The deck covers a low lifting vehicle, and fitters step on it with up to 1,000 N. From the vehicle's middle, the body reaches ±900 across and ±1,250 along. Its corners are cut off by 53 each way, and each long side is set in by 65 over the middle 1,000, with ramps of 45 degrees. Two lift-out hatches fill 1,300 x 1,420 in the middle. Pads 100 across rise at ±585 across, ±805 along.

The frame's top lies 3 mm below the finished surface. It offers cross plates at ±880 along, hatch ledges from ±690 to ±735 along, end ledges from ±1,198 outward and side rails from ±636 to ±750 across. The body's skins, 3 thick, rise to the same height under the outer edge. M4 threads are at 0, ±365 and ±730 across on ±1,208, and at 0, ±403 and ±805 along on ±730. The surface must stay flat for stands to pass over. Forty are needed a year.

With 3 mm between frame and surface, the deck is one flat sheet: S235, laser-cut and painted, about 58 kg. One piece leaves no seams, but needs a sheet wider than 1,800 mm.

The outline follows the body. The hatch opening has corners of 3 mm radius, and the four pad holes are 120 across, 10 clear of each pad all round. Between a pad hole and the opening 35 mm of sheet remains.

Twenty countersunk M4 screws hold it. The countersinks are 9 wide at 90 degrees, so they go 2 mm deep and the heads lie flush.

The weakest place is between a cross plate and an end ledge, a span of 313 mm. If a footstep spreads over 300 mm of width, it gives 78,250 / 450 = 174 MPa, below the steel's 235, with a sag of about 4.5 mm.

The part in FreeCAD (millimetres):

```python
"""Deck."""

import FreeCAD as App
import Part
from FreeCAD import Vector

WIDTH = 1800
LENGTH = 2500
SHEET = 3
CORNER = 53  # cut off each corner, both ways
RECESS, RECESS_L = 65, 1000  # set-back of each flank, with ramps of 45 degrees
POST_X = 585
POST_Y = 805
POST_HOLE = 120
OPENING_W = 1300
OPENING_L = 1420
DECK_SCREW_X, DECK_SCREW_Y = 730, 1208
FLANK = WIDTH / 2
END = LENGTH / 2
RECESS_X = FLANK - RECESS
END_SCREWS = [(DECK_SCREW_X * k / 2, DECK_SCREW_Y) for k in range(-2, 3)]
RAIL_SCREWS = [(DECK_SCREW_X, DECK_SCREW_Y * k / 3) for k in range(-2, 3)]
DECK_SCREWS = [(s * x, s * y) for s in (1, -1) for x, y in END_SCREWS + RAIL_SCREWS]


def pattern(pitch, at=(0, 0)):
    """The corners of a rectangle, here the middles of the pad holes; a pitch of 0 leaves a pair."""
    return sorted({(at[0] + a * pitch[0] / 2, at[1] + b * pitch[1] / 2) for a in (1, -1) for b in (1, -1)})


def round_holes(places, d):
    return [Part.makeCylinder(d / 2, SHEET, Vector(x, y, 0)) for x, y in places]


FLANK_LINE = [(FLANK, CORNER - END), (FLANK, -RECESS_L / 2 - RECESS), (RECESS_X, -RECESS_L / 2), (RECESS_X, RECESS_L / 2), (FLANK, RECESS_L / 2 + RECESS), (FLANK, END - CORNER)]
DECK_HOLE, DECK_SINK = 5, 9
SINK_DEPTH = (DECK_SINK - DECK_HOLE) / 2  # countersink of 90 degrees

side = [(FLANK - CORNER, -END), *FLANK_LINE, (FLANK - CORNER, END)]
outline = [Vector(x, y, 0) for x, y in side + [(-x, -y) for x, y in side]]
deck = Part.Face(Part.makePolygon(outline + outline[:1])).extrude(Vector(0, 0, SHEET))

opening = Part.makeBox(OPENING_W, OPENING_L, SHEET, Vector(-OPENING_W / 2, -OPENING_L / 2, 0))
opening = opening.makeFillet(SHEET, [e for e in opening.Edges if e.BoundBox.ZLength > SHEET / 2])

cuts = [opening] + round_holes(pattern((2 * POST_X, 2 * POST_Y)), POST_HOLE)
for x, y in DECK_SCREWS:
    cuts.append(Part.makeCylinder(DECK_HOLE / 2, SHEET - SINK_DEPTH, Vector(x, y, 0)))
    cuts.append(Part.makeCone(DECK_HOLE / 2, DECK_SINK / 2, SINK_DEPTH, Vector(x, y, SHEET - SINK_DEPTH)))

result = deck.cut(cuts).removeSplitter()
Part.show(result)
```
